The back of a servo motor needs a lid that keeps out water jets and comes off for service. Take the housing's rear face as zero, rearward positive.

The housing is 90 mm square with corners on a 111 mm circle. Its opening is 78 mm, plus four pockets 8.6 mm wide on the diagonals that reach radius 48.3, and a keyway 4.3 mm wide, 22.5° from straight down, that reaches radius 41.6. Cooling grooves 2 mm wide and 1.5 mm deep run out at the rear face, on the left and right sides and at the corners. Four M4 threads, 10 deep, lie on a 94 circle, 32.5° from horizontal.

Inside, the shaft's end turns at +3.5 mm and carries a nut 18.5 mm across its corners to +3. Loose leads reach +2.5 mm and lie within 35.5 mm of the axis. Outside, cable connectors pass 52 mm above the axis, and the machine leaves 42 mm behind the housing.

There is no load but handling. The housing reaches 111 °C. Make 1,200 a year.

A 7 mm lid with shallow pockets on one face and screw seats on the other is quick to mill from 6061-T6 plate, and at 1,200 a year it needs no casting tool.

A pilot of 77.9 mm, 2 mm high, centres it in the opening. A 72 mm pocket goes 4.5 mm deep from the joint face. That leaves 1 mm in front of the turning shaft and a 2.5 mm floor.

The seal lies in a recess 1 mm deep round the pilot, for a sponge gasket. A rim 1.2 mm wide and lands round the screws stay at full height. They meet the housing, so the screws clamp metal to metal and the recess sets the gasket's squeeze. The screws stay outside the seal. The housing's cooling grooves run 0.3 mm past the rim, so there the sponge alone keeps the water out.

The M4 heads are sunk 4.2 mm, which leaves 2.8 mm under them. An M4 x 10 then has 7.2 mm of thread in the housing.

CAD program (build123d, mm):

```python
"""Rear cover. Its origin is in the face that meets the housing."""

import math
from build123d import *

FRAME = 90
COVER_T = 7
BODY_CORNER_D = 111
LEAD_IN = 0.5
M4_CLEAR, M4_BORE_D, M4_BORE_DEPTH = 4.5, 7.5, 4.2
SCREW_CIRCLE, SCREW_OFFSET = 94, 12.5
SHIELD_SEAT_D = 78
COVER_SCREW_ANGLES = [45 - SCREW_OFFSET, 135 + SCREW_OFFSET, 225 - SCREW_OFFSET, 315 + SCREW_OFFSET]
COVER_PILOT_H, COVER_PLAY, COVER_POCKET_D, COVER_FLOOR = 2, 0.1, 72, 2.5
COVER_RIM, COVER_LAND_W = 1.2, 7  # rim and lands bear on the housing, so the screws clamp metal to metal
GASKET_RECESS = 1
RECESS_R = 2.2


def polar(radius, angle):
    return radius * math.cos(math.radians(angle)), radius * math.sin(math.radians(angle))


def across(y):
    """The plane across the axis at y; its normal points forward."""
    return Plane.XZ.offset(-y)


def half_section(corners):
    """Half of a turned section from corners (diameter, y); a third value chamfers that corner."""
    with BuildSketch() as section:
        Polygon(*[(d / 2, y) for d, y, *_ in corners], align=None)
        for d, y, *size in corners:
            if size:
                chamfer(vertices().sort_by_distance((d / 2, y, 0))[0], size[0])
    return section.sketch


def frame_outline(corner_d, y=0, inset=0):
    """The square frame with its turned corners."""
    with BuildSketch(across(y)) as outline:
        Rectangle(FRAME - 2 * inset, FRAME - 2 * inset)
        Circle(corner_d / 2 - inset, mode=Mode.INTERSECT)
    return outline.sketch


def on_circle(diameter, angles, y, facing=-1):
    """Places on a circle round the axis; their Z points forward (-1) or to the rear (1)."""
    return [Location((x, y, z), (-90 * facing, 0, 0)) for x, z in (polar(diameter / 2, a) for a in angles)]


COVER_PILOT_D = SHIELD_SEAT_D - COVER_PLAY


def recess_outline(inset=0):
    """The outer wall of the gasket's recess, or a line so far inside it; the screws stay outside."""
    with BuildSketch() as outline:
        Rectangle(FRAME - 2 * (COVER_RIM + inset), FRAME - 2 * (COVER_RIM + inset))
        Circle(BODY_CORNER_D / 2 - COVER_RIM - inset, mode=Mode.INTERSECT)
        for x, y in (polar(SCREW_CIRCLE / 2, a) for a in COVER_SCREW_ANGLES):
            with Locations((x + math.copysign(COVER_LAND_W, x), y)):
                SlotCenterToCenter(2 * COVER_LAND_W, COVER_LAND_W + 2 * inset, mode=Mode.SUBTRACT)
        if inset < RECESS_R:
            fillet([v for v in vertices() if max(abs(v.X), abs(v.Y)) > FRAME / 2 - COVER_RIM - inset - 0.01], RECESS_R - inset)
    return outline.sketch


with BuildPart() as cover:
    extrude(frame_outline(BODY_CORNER_D), -COVER_T)
    chamfer(edges().group_by(Axis.Y)[-1], LEAD_IN)
    extrude(across(0) * recess_outline(), -GASKET_RECESS, mode=Mode.SUBTRACT)
    revolve(half_section([(0, -COVER_PILOT_H), (COVER_PILOT_D, -COVER_PILOT_H, LEAD_IN), (COVER_PILOT_D, GASKET_RECESS), (0, GASKET_RECESS)]), Axis.Y)
    with Locations(Location((0, -COVER_PILOT_H, 0), (90, 0, 0))):  # room for the shaft's end, its nut and the leads
        Hole(COVER_POCKET_D / 2, COVER_PILOT_H + COVER_T - COVER_FLOOR)
    with Locations(*on_circle(SCREW_CIRCLE, COVER_SCREW_ANGLES, COVER_T, 1)):
        CounterBoreHole(M4_CLEAR / 2, M4_BORE_D / 2, M4_BORE_DEPTH)

result = cover.part
```
